- Rim and hub of a driven wheel for a small floor robot; a separate soft tyre goes round it.
- Needed: 400,000 a year, two per robot.
- Datum: the wheel's inner face; depths go outward.
- Axle end: steel, 1.6 mm, knurled, 3.4 mm long beyond the datum. The wheel must turn with it, and the axle's end must set how far the wheel goes on.
- A fixed wall stands about 0.3 mm inboard of the datum.
- Tyre: 12.2 mm free bore, 3.6 mm wide, 15 mm across at its edges, 16 mm at the crown. It is slipped on from outside, must lie between 0.8 and 4.4 mm, and must not creep inboard.
- Load: 0.55 N in use, up to 83 N if somebody leans on the robot. Drive and scrub reach about 0.4 N at the tread.

The axle's end is the stop, so the bore is blind: 3.4 mm deep with 1 mm of material behind it. Pressing the wheel home then fixes the track. The bore is 1.56 mm, a press fit on the knurl.

I mould it in acetal, which is stiff and holds a press fit at this size. The parting line lies at the flange, and no slide is needed.

The tyre's seat is 12.6 mm across, so a 12.2 mm tyre is stretched by about 3% and holds by itself. A flange 14 mm across and 0.8 mm wide stops it on the inboard side. It stays below the tyre's edge and clear of the floor. The outer edge is chamfered so that the tyre slips on.

A ring-shaped recess from outside leaves a hub, a rim of about 1.3 mm and a 1.3 mm web. Walls that are nearly alike shrink alike, which keeps the seat round.

CAD program (FreeCAD, mm):

```python
"""Drive wheel."""

import math
import FreeCAD as App
import Part
from FreeCAD import Vector

LEAD_IN = 0.3
SHAFT_D = 2.0
PRESS_D = 1.96  # acetal or nylon bore on a knurled shaft, whose crests stand 0.2 over it
WHEEL_W = 4.4
WHEEL_SEAT_D = 12.6
WHEEL_FLANGE = 0.8
WHEEL_BORE = 3.4
AXLE_END_D = 1.6


def revolved(*profile):
    """Revolves a profile of (radius, height) points about z."""
    points = [Vector(r, 0, z) for r, z in profile]
    face = Part.Face(Part.makePolygon(points + points[:1]))
    return face.revolve(Vector(0, 0, 0), Vector(0, 0, 1), 360)


def bore(d, mouth, end):
    """A straight hole with a lead-in at its mouth."""
    inward = math.copysign(LEAD_IN, end - mouth)
    return revolved((0, mouth), (d / 2 + LEAD_IN, mouth), (d / 2, mouth + inward), (d / 2, end), (0, end))


r = WHEEL_SEAT_D / 2
wheel = revolved((0, 0), (r + 0.7, 0), (r + 0.7, WHEEL_FLANGE), (r, WHEEL_FLANGE), (r, WHEEL_W - 0.7), (r - LEAD_IN, WHEEL_W), (0, WHEEL_W))
wheel = wheel.cut(revolved((2.2, WHEEL_W), (r - 1.3, WHEEL_W), (r - 1.4, 1.3), (2.3, 1.3)))
wheel = wheel.cut(bore(AXLE_END_D - SHAFT_D + PRESS_D, 0, WHEEL_BORE))

result = wheel
Part.show(result)
```
